The end stop of a robot's turning axis is a toggle that swings 22° to either side about this pin. The toggle is 60 mm thick. From below, its bore is 40 mm wide for 55 mm, then 48 mm wide for the last 5. It slides on a machined seat on the cast base, over a boss 68 mm wide and 40 deep that can be bored to suit. At the drive's peak torque the toggle pushes the pin sideways with 20 kN, at half its thickness. It must neither lift off nor jam. The bearing is greased by hand, and 100 pins are needed a year.

The pin is a cantilever, so bending where it leaves the base decides its size. At a seat diameter of 35 mm the stress is 20,000 × 30 / 4,209 = 143 MPa, which quenched and tempered 42CrMo4 bears easily.

It is turned in one piece with three steps. The seat is 35.05 mm wide and 40 long, and is ground for a press fit in a 35 mm bore. Above it the journal is 39.9 mm wide, with 0.1 mm of play in the toggle. The step between them is a shoulder that stops the pin when it is pressed home.

That shoulder also sets the end play. The journal is 55.5 mm long, so the 46 mm head stands 0.5 mm clear of the toggle's recess and can't clamp it. Pressure on the journal is 20,000 / (39.9 × 55) = 9 MPa.

CAD program (FreeCAD, mm):

```python
"""Toggle pin, drawn upside down: z = 0 is the top of its head, and the seat points toward +Z."""

import FreeCAD as App
import Part
from FreeCAD import Vector

TOGGLE_T = 60
TOGGLE_BORE, TOGGLE_HEAD, TOGGLE_PLAY, TOGGLE_SEAT = 40, (46, 5), 0.5, (35, 40)  # head and seat of its pin: diameter and length
LEAD_IN = 0.5

TOGGLE_PIN = [TOGGLE_HEAD, (TOGGLE_BORE - 0.1, TOGGLE_T - TOGGLE_HEAD[1] + TOGGLE_PLAY), (TOGGLE_SEAT[0] + 0.05, TOGGLE_SEAT[1])]  # pressed home (H7/s6) to its shoulder, where it bends with 143 MPa

(head_d, head_l), (shank_d, shank_l), (seat_d, seat_l) = TOGGLE_PIN
head_r, shank_r, seat_r = head_d / 2, shank_d / 2, seat_d / 2
shoulder = head_l
step = shoulder + shank_l
end = step + seat_l

# The corners (radius, z) of the turned outside, with a lead-in on each edge
corners = [
    (0, 0),
    (head_r - LEAD_IN, 0),
    (head_r, LEAD_IN),
    (head_r, shoulder - LEAD_IN),
    (head_r - LEAD_IN, shoulder),
    (shank_r, shoulder),
    (shank_r, step - LEAD_IN),
    (shank_r - LEAD_IN, step),
    (seat_r, step),
    (seat_r, end - LEAD_IN),
    (seat_r - LEAD_IN, end),
    (0, end),
    (0, 0),
]
profile = Part.Face(Part.makePolygon([Vector(r, 0, z) for r, z in corners]))

result = profile.revolve(Vector(0, 0, 0), Vector(0, 0, 1), 360)
Part.show(result)
```
